Beside a gantry milling machine, an energy chain rolls out along a raised trough, which is this part. The chain is 500 mm wide, 100 mm high and 4.3 m long, and weighs 25 kg per metre with its lines. Two posts carry the trough, their centres 1,350 mm either side of its middle; each has a flat head 590 mm wide and 200 mm long, with M8 threads 268 mm to the left and right of the centre line. Over one post the chain's end bracket, 570 mm wide, is held by the same two screws. The chain must not climb out as it rolls. The shop is dry, and 12 are needed a year.

A U-shaped trough of 3 mm DC01 sheet is guide and girder in one. It is laser-cut, folded twice and powder-coated.

It is 590 mm wide outside, as wide as the posts' heads, and 584 mm inside. The end bracket fits with 7 mm to spare on each side, and the chain with 42 mm. The sides are 130 mm high, so they stand 27 mm above the chain. Over the post without the bracket, though, the heads of the M8 socket screws stand 8 mm above the floor and only 11.5 mm from the chain. The chain's two ends must be set in line, so that it rolls down between these heads; on top of one it would still lie 19 mm below the sides' edges. At 2,980 mm long it runs 140 mm past each post's centre. Four 9 mm holes take the screws.

The sides also carry the 2.7 m span. The chain bears hardest where its loop lifts off the floor, for there the trough also takes a share of the upper run. Even with the whole chain, 107 kg or 1,050 N, at mid-span, the moment is 1,050 x 2,700 / 4 = 0.71 kN m, and the trough's own 20 kg/m adds 0.18 kN m. At 0.89 kN m the stress at the upper edge is about 30 MPa, and the sag about 0.8 mm. No stiffener is needed.

The part in CadQuery (millimetres):

```python
"""Chain tray."""

import cadquery as cq

CLEAR = {5: 5.5, 6: 6.6, 8: 9, 10: 11, 12: 13.5, 14: 15.5, 16: 17.5, 20: 22}  # ISO 273 medium holes
PLATE = 3
TRAY_L = 2980
TRAY_W = 590
TRAY_H = 130
TRAY_LEGS = (-1350, 1350)
TRAY_HOLES = (-268, 268)


def make_chain_tray():
    inside = (
        cq.Workplane("XY", origin=(0, 0, PLATE))
        .box(TRAY_W - 2 * PLATE, TRAY_L, TRAY_H - PLATE, centered=(True, True, False))
        .edges("|Y and <Z")
        .fillet(PLATE)
    )
    return (
        cq.Workplane("XY")
        .box(TRAY_W, TRAY_L, TRAY_H, centered=(True, True, False))
        .edges("|Y and <Z")
        .fillet(2 * PLATE)
        .cut(inside)
        .copyWorkplane(cq.Workplane("XY"))
        .pushPoints([(x, y) for x in TRAY_HOLES for y in TRAY_LEGS])
        .circle(CLEAR[8] / 2)
        .cutBlind(PLATE)
    )


result = make_chain_tray()
```
